In a pocket multitool this divider keeps the scissors and the plier lever apart from the cap opener and its spring, and fills the 1.0 mm between the pliers' fixed jaw and that spring. Measured from the plier pivot, x toward the jaws and y toward the lever, it is located by pins of 1.95 mm at (-16.8, 6.3) and (-35, 6.3) and of 2.45 mm at (-73.5, -2), lets a 2.95 mm pin pass at (15.2, 6.8), and leaves room round the pivot for two disc springs 8 mm across, which act between lever and opener spring. A 2.45 mm stop pin at (-64, 2.4) pushes toward +y with up to 1.2 kN, shared with two more dividers; the room runs from x = -82 to 19 and y = -11 to 12, sweat and rain get in, and 100,000 are needed a year.

A constant 1.0 mm gap with holes in it calls for a blanking: 304 strip, pierced and cut in one tool, then tumbled. 304 resists sweat without heat treatment.

The locating holes are 0.05 mm over their pins. The front hole is 3.1 mm, so that its pin passes clear and does not fight the other three. Round the pivot a window of 8.2 mm houses the disc springs, with more than 4 mm of metal left below and in front of it.

An ear runs forward at the top to x = 18.1 and fills the gap beside the jaw at the front pin.

Shared evenly, the stop pin's load is 400 N on 2.5 x 1.0 mm, or 160 MPa. If the opener alone took the grip, it would tilt the pin and put more than the whole 1.2 kN on this hole, which could mark it, so that case needs a test.

The part in CadQuery (millimetres):

```python
"""Far liner."""

import math

import cadquery as cq

LINER_T = 1.0
PIVOT = (0, 0)
PIVOT_D = 4.0
ANCHOR = (15.2, 6.8)
ANCHOR_D = 3.0
UPPER_Y = 6.3
UPPER_D = 2.0
FRONT_UPPER, REAR_UPPER = (-16.8, UPPER_Y), (-35, UPPER_Y)
REAR = (-73.5, -2)
REAR_D = 2.5
STOP = (9.5, 4.4)
STOP_D = 2.5
STOP_PLACE = (REAR[0] + STOP[0], REAR[1] + STOP[1])
JAW_HOLES = [(PIVOT, PIVOT_D), (ANCHOR, ANCHOR_D)]
CLEAR_HOLES = [(place, d + 0.1) for place, d in JAW_HOLES]  # the front pin passes through clear, as three others locate the liner
UPPER_HOLES = [(FRONT_UPPER, UPPER_D), (REAR_UPPER, UPPER_D)]
LINER_HOLES = [*UPPER_HOLES, (REAR, REAR_D), (STOP_PLACE, STOP_D)]
DISC_D = 8
FAR_LINER_HOLES = [*LINER_HOLES, CLEAR_HOLES[1], (PIVOT, DISC_D + 0.2)]
TAIL = [(-50, -9, 500), (-78.3, -9, 1.5), (-81.4, -1, 22), (-80.2, 8, 2)]
CROWN = (-35, 9, 150)
EAR = [(-3, 9.3, 1.5), (-1, 10.5, 1.5), (17.8, 11.1, 0.8), (18.3, 4.4, 2.8), (8.4, 3.1, 3.5)]
FAR_LINER = [*TAIL, CROWN, *EAR, (8.4, -8.1, 4)]


def outline(corners):
    """Closed polyline through (x, y, radius) corners, each rounded to its radius."""
    arcs = []
    for i, (x, y, radius) in enumerate(corners):
        corner = cq.Vector(x, y)
        back = (cq.Vector(*corners[i - 1][:2]) - corner).normalized()
        ahead = (cq.Vector(*corners[(i + 1) % len(corners)][:2]) - corner).normalized()
        half = back.getAngle(ahead) / 2
        reach = radius / math.tan(half)
        middle = corner + (back + ahead).normalized() * (radius / math.sin(half) - radius)
        arcs.append((corner + back * reach, middle, corner + ahead * reach))

    start = arcs[0][0]
    sketch = cq.Workplane("XY").moveTo(start.x, start.y)
    for i, (first, middle, last) in enumerate(arcs):
        if i > 0:
            sketch = sketch.lineTo(first.x, first.y)
        sketch = sketch.threePointArc((middle.x, middle.y), (last.x, last.y))
    return sketch.close()


corners = FAR_LINER
thickness = LINER_T
holes = FAR_LINER_HOLES

profile = outline(corners)
for place, d in holes:
    profile = profile.moveTo(*place).circle(d / 2)

result = profile.extrude(thickness / 2, both=True)
```
